Please design the band that closes a clamped connection in a robot's forearm against dust and splashes, IP54.

The connection is a groove between two aluminium shoulders, both 96 mm across and 13.5 mm apart. In it lies a split clamp, 93 mm in diameter and 12.5 mm wide, centred between them. The clamp has two gaps of 1.6 mm and openings for its screws, so the band has to seal at the shoulders and not on the clamp. Nothing turns here.

The band is put on after the clamp is tightened and comes off whenever the forearm is taken apart. No tools or adhesive should be needed, and it must pass over a 96 mm shoulder. It should lie nearly level with the surfaces on either side. Oily hands and workshop grease will touch it. Quantity: 4,000 a year.

A band that is stretched on needs no fastening, so I mould it in nitrile rubber, which stands the grease. Compression moulding suits a plain closed ring with thin edges.

The bore is 92.2 mm for a 93 mm seat. That 0.9 % of stretch holds it in place, and passing the 96 mm shoulder takes only about 4 %. The wall is 1.7 mm as moulded and thins a little when stretched, so the band stands within about 0.2 mm of the shoulders.

Sealing is left to the edges. The body is 12.3 mm wide, clear of both shoulders. From each side rises a leaning lip, 0.8 mm high and 0.3 mm thick at its tip. Over the lips the band measures 13.9 mm in a 13.5 mm groove, so each is pressed back by 0.2 mm. A lip this thin bends, where a solid edge would buckle the band out of its groove.

The model, in OpenSCAD:

```openscad
// Forearm flat ring.

$fn = 360;

// of the rubber flat rings, on the radius and at each edge
STRETCH = 0.4;
EDGE_SQUEEZE = 0.2;

// their sealing edges
LIP = 0.8;
LIP_ROOT = 0.45;
LIP_TIP = 0.3;
LIP_LEAN = 0.5;

WIDE_BAND = 13.5;
WIDE_RUBBER = 1.5;
FOREARM_FLARE_R = 48;

r = FOREARM_FLARE_R;
wall = WIDE_RUBBER;
band = WIDE_BAND;

outer = r - STRETCH / 2;
edge = [
    [r - wall - STRETCH, LIP],
    [outer - LIP_ROOT, LIP],
    [outer - LIP_LEAN - LIP_TIP, 0],
    [outer - LIP_LEAN, 0],
    [outer, LIP]
];

// A half section to revolve about Z
module profile() {
    polygon(concat(
        edge,
        [for (k = [len(edge) - 1 : -1 : 0])
            [edge[k][0], band + 2 * EDGE_SQUEEZE - edge[k][1]]]
    ));
}

rotate_extrude() profile();
```
